- Holds a tow ball behind a vehicle that must be dragged out by it.
- The ball: 50 mm, its centre 52 mm above its seat. Its flange is 46 mm across, its M20 shank 38 mm long, and its self-locking nut 24 mm high.
- The vehicle's side: a 40 mm square tube to weld to. The centre of its end face lies 102 mm ahead of the ball's centre and 4 mm below it. That face leans forward at the top, 67 degrees from level.
- The ball's seat must be level.
- Load: 3 kN straight back at the ball's centre, repeated, with jerks.
- Needed: 120 a year. Mud, salt and stones.

The ball stands 52 mm above its seat, so a straight pull bends the seat plate. With 12 mm plate the lever to the plate's middle is 58 mm, and the moment 174 N m. Through the 20.5 mm hole, 43.5 mm of the 64 mm width is left, which gives about 170 MPa. S355 takes that twice over. An 8 mm plate would reach some 360 MPa there and yield. Much thicker plate wouldn't do either, since shank and nut leave 14 mm.

One laser-cut strip with a single 67 degree bend gives both the level seat and the sloping weld face, with no weld near the ball. The inside radius is 26 mm, a little over twice the thickness, and the bend ends 29 mm before the ball's flange. The upper limb stands about 12 mm past the tube at its top and on both sides, as land for the fillet.

CAD program (OpenSCAD, mm):

```openscad
// Hitch tongue.
//
// x points to the vehicle's rear, z up. The origin is the vehicle's: the ball's seat lies at z = 324, and its centre at (1077, 0, 376).

$fn = 96;

TOW_X = 1077;
TONGUE_T = 12;
TONGUE_W = 64;
TONGUE_Z = 324;
TONGUE_X = 1008;
TONGUE_SLOPE = 67;
TONGUE_R = 26;      // inside radius of the bend
TONGUE_RISE = 84;
HOLE_D = 20.5;
eps = 0.01;

function arc(centre, r, from, to, steps = 24) =
    [for (i = [0 : steps])
        let (a = from + (to - from) * i / steps)
        centre + r * [cos(a), sin(a)]];

// The section of bent sheet, drawn in (x, z); the metal lies below the upper face.
module tongue_section() {
    bend = [TONGUE_X + TONGUE_R * tan(TONGUE_SLOPE / 2), TONGUE_Z + TONGUE_R];
    top = [TONGUE_X - TONGUE_RISE / tan(TONGUE_SLOPE), TONGUE_Z + TONGUE_RISE];
    polygon(concat(
        [[TOW_X + 32, TONGUE_Z]],
        arc(bend, TONGUE_R, 270, 270 - TONGUE_SLOPE),
        [top, top - TONGUE_T * [sin(TONGUE_SLOPE), cos(TONGUE_SLOPE)]],
        arc(bend, TONGUE_R + TONGUE_T, 270 - TONGUE_SLOPE, 270),
        [[TOW_X + 32, TONGUE_Z - TONGUE_T]]
    ));
}

difference() {
    rotate([90, 0, 0])
        linear_extrude(TONGUE_W, center = true)
            tongue_section();
    translate([TOW_X, 0, TONGUE_Z - TONGUE_T - eps])
        cylinder(d = HOLE_D, h = TONGUE_T + 2 * eps);
}
```
